- Closes one end of a hinge, carries a wheel bearing, and reaches through the hinge as its second support.
- Datum: hinge mid-plane, positive toward the cap.
- Hub end at +26 mm: 38 mm outside, 30 mm bore, eight M2 threads on a 34 mm circle. The joint must be splash-tight.
- Bearing 6 × 15 × 5, from +26 to +31 mm. A 7 mm shaft turns inside, with an 8 mm shim against the inner ring.
- Wires wind round the axis, no closer than 5.2 mm, from +20 to −5 mm, and must not touch the shaft.
- The other half has a floor at −5.25 mm with a 10 mm hole, then a 9 mm bronze bush from −17.5 to −23.3 mm. Behind it go a 0.2 mm shim and a 0.8 mm snap ring that hold the hinge together.
- Side load at the bush: 40 N steady; allow 150 N for shocks.
- Ten pieces a year.

A cap and a long tube turned from one bar of 7075 keep bearing seat and pivot in line without a joint between them.

The tube has a 7.4 mm bore, 0.2 mm clear of the shaft all round. It is 10 mm outside where the wires lie, and steps down to an 8.97 mm journal just before the floor's hole. Bending is worst at the thick root: 150 N × 40.6 mm over a section modulus of 69 mm³ gives 89 MPa, low for 7075. A 3 mm cone blends root into cap.

Near the tip, a groove 8.6 mm across and 0.9 mm wide takes the snap ring, leaving 0.05 mm of float.

A 29.96 mm spigot centres the cap in the hub; its groove squeezes a 28 × 1 O-ring by 0.2 mm. The wheel bearing is pressed into a 20 mm boss and rests on its outer ring only. A relief and a small pocket keep the inner ring and shim free.

The part in CadQuery (millimetres):

```python
"""Middle pivot cap."""

import cadquery as cq

CLEAR = 2.2
SLIP, PRESS = 0.02, 0.02
LEAD_IN = 0.3
WHEEL_BEARING = (6, 15, 5)  # 696
HUB_D, HUB_BORE, HUB_END = 38, 30, 26
HUB_R = HUB_D / 2
SEAL_GAP = 5.5
MID_SEAM = SEAL_GAP / 2
FLOOR_AT = 2.5
CAP_HOLES = 8
CAP_CIRCLE = 17
PIVOT_D, PIVOT_PLAY, PIVOT_BORE, PIVOT_END = 9, 0.03, 7.4, 25.5
PIVOT_ROOT, PIVOT_FOOT, ROOT_GAP = 10, 3, 0.5
POST_UNDER = 3
PIVOT_COLLAR = (11.8, 0.8)
PIVOT_SHIM, END_FLOAT = (11, 9.05, 0.2), 0.05  # the shim is picked for this float
SNAP_RING = (11.2, 8.6, 0.8)
SNAP_GROOVE = 0.9
CAP_FLANGE, CAP_SPIGOT, CAP_BOSS, CAP_TOP = 1.5, 2.4, 20, 31
CAP_LIP = 13
CAP_RELIEF, SHIM_POCKET = 0.3, (8.4, 0.7)  # in a pivot's cap: clear of the inner ring, and round the shaft's shim
O_GROOVE_D = 28.4
O_GROOVE = (24.2, 25.5)
BEARING_Z = CAP_TOP - WHEEL_BEARING[2]
POST_TOP = PIVOT_END - POST_UNDER
CAP_UNDER = HUB_END - CAP_SPIGOT


def cap_section(inside):
    """inside: the half section from the spigot's end to the bearing's lip."""
    c, seat, spigot, top = LEAD_IN, (WHEEL_BEARING[1] - PRESS / 2) / 2, (HUB_BORE - 2 * SLIP) / 2, HUB_END + CAP_FLANGE
    return [
        (seat + c, CAP_TOP), (CAP_BOSS / 2 - c, CAP_TOP), (CAP_BOSS / 2, CAP_TOP - c), (CAP_BOSS / 2, top), (HUB_R - c, top), (HUB_R, top - c),
        (HUB_R, HUB_END), (spigot, HUB_END), (spigot, O_GROOVE[1]), (O_GROOVE_D / 2, O_GROOVE[1]), (O_GROOVE_D / 2, O_GROOVE[0]),
        (spigot, O_GROOVE[0]), (spigot, CAP_UNDER + c), (spigot - c, CAP_UNDER), *inside, (CAP_LIP / 2, BEARING_Z), (seat, BEARING_Z), (seat, CAP_TOP - c)]


def snap_groove():
    """Its two walls, in the cap's own frame."""
    far = POST_TOP + PIVOT_COLLAR[1] + END_FLOAT + PIVOT_SHIM[2] + SNAP_RING[2]
    return SNAP_GROOVE - far, -far


def pivot_cap_section(seam):
    c, root, journal, groove, bore, pocket = LEAD_IN, PIVOT_ROOT / 2, (PIVOT_D - PIVOT_PLAY) / 2, SNAP_RING[1] / 2, PIVOT_BORE / 2, SHIM_POCKET[0] / 2
    step, (near, far), end = ROOT_GAP - seam - FLOOR_AT, snap_groove(), -PIVOT_END
    return cap_section([
        (root + PIVOT_FOOT, CAP_UNDER), (root, CAP_UNDER - PIVOT_FOOT), (root, step + root - journal), (journal, step),
        (journal, near), (groove, near), (groove, far), (journal, far), (journal, end + c), (journal - c, end), (bore, end),
        (bore, BEARING_Z - SHIM_POCKET[1]), (pocket, BEARING_Z - SHIM_POCKET[1]), (pocket, BEARING_Z - CAP_RELIEF), (CAP_LIP / 2, BEARING_Z - CAP_RELIEF)])


section = pivot_cap_section(MID_SEAM)

screw_holes = (
    cq.Workplane("XY", origin=(0, 0, HUB_END))
    .polarArray(CAP_CIRCLE, 180 / CAP_HOLES, 360, CAP_HOLES)
    .circle(CLEAR / 2)
    .extrude(CAP_FLANGE)
)

result = (
    cq.Workplane("XZ")
    .polyline(section)
    .close()
    .revolve(360, (0, 0, 0), (0, 1, 0))
    .cut(screw_holes)
)
```
